- Keeps chips and dust out of a gripper's mechanism, at the open end between the jaws.
- Seat: the flat nose of an aluminium body, 36 x 34.5 mm, split by a 12.6 mm slot that runs from jaw to jaw, along the 34.5 mm.
- Screws: M2.5 countersunk, at (-12, 12) and (12, -12) mm from the centre, first figure across the 36 mm, as seen from the body.
- Two switch slots, 4.8 mm wide, run out at one 34.5 mm edge, 4 mm to each side of centre. The switches' cables may leave there.
- Jaws close to 18.2 mm from the centre on each side. Inside, with the jaws fully open, their heels come to 1.0 mm from the seat and a screw head to 2.2 mm.
- No load but knocks. 1,500 a year.

The jaws' heels and the screw head inside leave no room for ribs or a deep dent, so the cover is a plain flat plate of 1.5 mm DC01 steel, stiff enough to bridge the 12.6 mm slot. It follows the nose at 36 x 34.5 mm. Its edges are then 17.25 mm from the centre, 0.9 mm clear of the closed jaws, which keeps the gap for dirt small.

Laser cutting makes the outline and the two 3.1 mm notches in one pass, with no tool to pay off. The notches have round ends, reach 4.85 mm in and leave the cables a way out.

The screw holes are countersunk to 5.6 mm, so the heads don't stand up toward the gripped part. Corners are rounded 0.8 mm, and the plate is tumbled and phosphated against rust.

The model, in FreeCAD:

```python
"""Cover. Its outer, countersunk face is at z = 0; the face at z = COVER_THICK lies on the seat."""

import FreeCAD as App
import Part
from FreeCAD import Vector

BODY_THICK = 36
NOSE_WIDTH = 34.5
FRONT = -BODY_THICK / 2
SWITCH_Y = 4
SWITCH_MOUTH = 3.1
SWITCH_CENTRE = 3.3
COVER_THICK = 1.5
COVER_CORNER_R = 0.8
COVER_SCREWS = [(-12, 12), (12, -12)]
COVER_HOLE, COVER_COUNTERSINK = 3.6, 5.6  # for ISO 10642 M2.5


def switch_slot(y):
    """A slot through the cover, open at the front, with its round end at SWITCH_CENTRE."""
    r = SWITCH_MOUTH / 2
    x0, x1 = FRONT - 1, FRONT + SWITCH_CENTRE
    a, b = Vector(x0, y - r, 0), Vector(x1, y - r, 0)
    c, d = Vector(x1, y + r, 0), Vector(x0, y + r, 0)
    wire = Part.Wire([
        Part.LineSegment(a, b).toShape(),
        Part.Arc(b, Vector(x1 + r, y, 0), c).toShape(),
        Part.LineSegment(c, d).toShape(),
        Part.LineSegment(d, a).toShape(),
    ])
    return Part.Face(wire).extrude(Vector(0, 0, COVER_THICK))


cover = Part.makeBox(BODY_THICK, NOSE_WIDTH, COVER_THICK, Vector(FRONT, -NOSE_WIDTH / 2, 0))
corners = [e for e in cover.Edges if e.BoundBox.ZLength > COVER_THICK / 2]
cover = cover.makeFillet(COVER_CORNER_R, corners)

for s in (1, -1):
    cover = cover.cut(switch_slot(s * SWITCH_Y))

sink_depth = (COVER_COUNTERSINK - COVER_HOLE) / 2  # 90 degree countersink
for x, y in COVER_SCREWS:
    cover = cover.cut(Part.makeCylinder(COVER_HOLE / 2, COVER_THICK, Vector(x, y, 0)))
    cover = cover.cut(Part.makeCone(COVER_COUNTERSINK / 2, COVER_HOLE / 2, sink_depth, Vector(x, y, 0)))

result = cover.removeSplitter()
Part.show(result)
```
